A mopping robot carries its clean water in a tank at the right rear, and must deliver 80 ml from it. Positions are (behind, right) of the robot's centre, heights from the chassis floor on which the tank stands. The room is bounded by a wall of 167.8 mm radius round that centre, lies more than 110.4 behind and between 29 and 109 to the right (from 25 where it is more than 142 behind), and is 56 high, including a flat 2 mm lid that is welded on. A screw boss on the chassis floor, 6.4 wide and 2.4 high, stands in it at (116, 105). The chassis floor, 3.6 thick, has 3.2 mm holes at (120, 44) and (150, 46) for ST2.9 x 9.5 screws from below, and an 8.4 mm hole at (120.5, 79). The robot's underside is 10.2 below the datum; it is the lower face of a 2.6 mm cover, which has an 8.4 mm hole in line with the chassis's. Two hoses of 2.5 mm bore, for filling and drawing, come from the centre line's side. Overfilling must not wet the electronics. Yearly need: 200,000.

To get 80 ml into this corner, the tank follows the round wall with 0.4 mm of clearance. I mould it in clear copolyester, which is tough, welds to its lid and shows leaks and deposits. Walls and floor are 2 mm, and 1 degree of draft narrows it downward.

A standpipe does two jobs: it vents the tank, and it carries any excess down through the chassis to 1.4 mm above the robot's underside. Its top is 3 mm below the rim. Up to there the tank holds about 100 ml.

Two spigots face the centre line, formed by one slide. The lower one draws 6.8 mm above the datum, which leaves about 9 ml behind, so some 92 ml can be used.

The screws bite in two blind bosses on the floor, closed at the top by 1.7 mm of plastic, so no screw hole reaches the water.

The part in build123d (millimetres):

```python
"""Clean tank, at the robot's right rear. x is forward, y is left and z is up from the ground; the chassis floor, from which the brief measures heights, is at z = 22.2.
The tank is drawn on the left and mirrored at the end. WASTE_TOP, and the else branch with its DRAIN, belong to its twin for waste water."""

import math
from build123d import *

DRAFT, FINE_DRAFT = 1, 0.6  # degrees on moulded walls, and on the skin, seats and core pins
FINE_SLOPE = math.tan(math.radians(FINE_DRAFT))
COVE, SMALL_COVE = 1.2, 0.8  # radii in the inside corners of large and small mouldings
GLUE = 0.1
BIG, SMALL = 2.9, 2.2  # thread-forming screws ST2.9 and ST2.2
PILOT = {BIG: 2.3, SMALL: 1.75}
CUT = Mode.SUBTRACT
ASIDE = Mode.PRIVATE
ORIGIN = (0, 0)
SIDE = Plane.XZ
HANDS = RIGHT, LEFT = -1, 1
BELLY_Z = 12  # underside
FLOOR_TOP = 22.2
TANK_R, TANK_X, TANK_Y, CLEAN_TOP, WASTE_TOP = 167.4, -111.5, (33, 101), 73.5, 64
TANK_SCREWS = [(-120, 44), (-150, 46)]
DRAIN = (-134, 79)
OVERFLOW, OVERFLOW_D = (-120.5, 79), 8.4  # a standpipe vents each tank, and spills it, under the robot
CLEAN_PORTS = [(-155, 29), (-147, 62)]
BARB = 5
CLEAN_BARB = (3.6, 1.4)


def disc(d, *spots):
    return [Face(Wire.make_circle(d / 2, Plane((x, y, 0), (1, 0, 0), (0, 0, 1)))) for x, y in spots or [ORIGIN]]


def outline(edges):
    face = Face(Wire(edges))
    return face if face.normal_at().Z > 0 else Face(Wire([e.reversed() for e in edges[::-1]]))


def poly(points, r=0):
    """A polygon with rounded corners; a third number at a point is that corner's own radius."""
    corners = []
    for before, here, after in zip(points[-1:] + points[:-1], points, points[1:] + points[:1]):
        p, radius = Vector(here[:2]), here[2] if len(here) > 2 else r
        a, b = (Vector(before[:2]) - p).normalized(), (Vector(after[:2]) - p).normalized()
        half = math.radians(a.get_angle(b)) / 2
        corners.append((p + a * radius / math.tan(half), p + (a + b).normalized() * radius * (1 / math.sin(half) - 1), p + b * radius / math.tan(half)) if radius else (p,
                p, p))
    edges = []
    for (start, middle, end), following in zip(corners, corners[1:] + corners[:1]):
        if (end - start).length > 1e-6:
            edges.append(Edge.make_three_point_arc(start, middle, end))
        if (following[0] - end).length > 1e-6:
            edges.append(Edge.make_line(end, following[0]))
    return outline(edges)


def segment(r, x, y0=None, y1=None, corner=0):
    """What lies behind x of a circle about the origin, between y0 and y1."""
    half = math.sqrt(r * r - x * x)
    y0, y1 = -half if y0 is None else y0, half if y1 is None else y1
    rim = [(x if abs(y) == half else -math.sqrt(r * r - y * y), y) for y in (y1, (y0 + y1) / 2, y0)]
    run = [rim[2], (x, y0), (x, y1), rim[0]]
    face = outline([Edge.make_three_point_arc(*rim), *(Edge.make_line(a, b) for a, b in zip(run, run[1:]) if math.dist(a, b) > 1e-6)])
    return outline(face.fillet_2d(corner, face.vertices()).outer_wire().order_edges()) if corner else face


def flat(items):
    return [face for item in items for face in flat(item)] if isinstance(items, (list, tuple)) else [items]


def draw(sketch, start, end, mode=Mode.ADD, draft=DRAFT, on=Plane.XY):
    """Extrudes a sketch from one level to another; with draft it narrows toward the end."""
    upward = end > start
    faces = [face if upward else outline(face.mirror(Plane.XZ).outer_wire().order_edges()) for face in flat(sketch)]
    place = on.offset(start).location * Location((0, 0, 0), (0 if upward else 180, 0, 0))
    bodies = [Solid.extrude(face, (0, 0, abs(end - start))) for face in faces]
    if draft:
        bodies = [body.draft([wall for wall in body.faces() if abs(wall.normal_at().Z) < 0.5], Plane.XY, draft) for body in bodies]
    return place * bodies[0] if mode == ASIDE else add([place * body for body in bodies], mode=mode)


def block(sketch, start, end, mode=Mode.ADD, on=Plane.XY):
    """Extrudes a sketch square: short walls, seats, gear teeth and bought parts."""
    return draw(sketch, start, end, mode, 0, on)


def bore(d, spots, start, end, on=Plane.XY):
    return block(disc(d, *spots), start, end, CUT, on)


def lathe(profile, *spots, mode=Mode.ADD, arc=(0, 360), r=0, on=Plane.XY):
    """Revolves a profile of (radius, level) about an axis at each spot of the plane."""
    face = Plane.XZ * poly(profile, r)
    body = Solid.revolve(face.rotate(Axis.Z, arc[0]), arc[1] - arc[0], Axis.Z)
    copies = [body.moved(on.location * Location((x, y, 0))) for x, y in spots or [ORIGIN]]
    return copies[0] if mode == ASIDE else add(copies, mode=mode)


def seat(d, mouth, floor, *spots, lead=0.3, mode=CUT, on=Plane.XY, grips=False):
    """A round seat with a lead-in chamfer at its mouth. d holds at its floor; one deeper than 3 has draft, unless it grips a pin."""
    way, depth = math.copysign(1, floor - mouth), abs(floor - mouth)
    r = d / 2 + (depth * FINE_SLOPE if depth > 3 and not grips else 0)
    return lathe([(0, mouth), (r + lead, mouth), (r, mouth + lead * way), (d / 2, floor), (0, floor)], *spots, mode=mode, on=on)


def pilots(spots, mouth, floor, screw=BIG, on=Plane.XY):
    """Cored holes for thread-forming screws."""
    seat(PILOT[screw] - 2 * max(abs(floor - mouth) - 3, 0) * FINE_SLOPE, mouth, floor, *spots, on=on)


def at_level(*levels):
    """Picks the edges that lie flat at one of these heights."""
    return lambda edge: any(all(abs((edge @ t).Z - z) < 0.01 for t in (0, 0.5, 1)) for z in levels)


def hollow(sketch, mouth, floor, r=COVE):
    """A well with a cove round its floor."""
    for face in flat(sketch):
        well = draw(face, mouth, floor, ASIDE)
        add(well.fillet(r, well.edges().filter_by(at_level(floor))), mode=CUT)


def handed(part, hand, about):
    """The piece as drawn, or its mirror image if hand is LEFT. The tank is drawn on the left, so the right-hand one is the mirror image."""
    with BuildPart() as piece:
        add(part)
        if hand == LEFT:
            mirror(about=about, mode=Mode.REPLACE)
    return piece.part


def tank_plan(grow=0):
    return segment(TANK_R + grow, TANK_X + grow, TANK_Y[0] - grow, TANK_Y[1] + grow, 4 + grow)


hand = RIGHT

top = WASTE_TOP if hand == LEFT else CLEAN_TOP
with BuildPart() as tank:
    draw(tank_plan(), top, FLOOR_TOP)
    if hand == RIGHT:
        draw(disc(CLEAN_BARB[0] + 0.3, *CLEAN_PORTS), -TANK_Y[0] - 1.5, BARB - TANK_Y[0], on=SIDE)
        seat(CLEAN_BARB[1], BARB - TANK_Y[0], -TANK_Y[0] - 3.5, *CLEAN_PORTS, lead=0.1, on=SIDE)
    else:
        bore(12 + GLUE, [DRAIN], FLOOR_TOP, FLOOR_TOP + 2)
    hollow(tank_plan(-2), top, FLOOR_TOP + 2, SMALL_COVE)
    draw(disc(OVERFLOW_D, OVERFLOW), FLOOR_TOP + 2, top - 3, draft=FINE_DRAFT)
    draw(disc(OVERFLOW_D - 0.5, OVERFLOW), FLOOR_TOP, BELLY_Z + 1.4, draft=FINE_DRAFT)
    draw(disc(OVERFLOW_D - 2.7, OVERFLOW), BELLY_Z + 1.4, top - 3, CUT, FINE_DRAFT)
    draw(disc(6.4, *TANK_SCREWS), FLOOR_TOP + 2, FLOOR_TOP + 8.5)
    pilots(TANK_SCREWS, FLOOR_TOP, FLOOR_TOP + 6.8)

result = handed(tank.part, -hand, Plane.XZ)
```
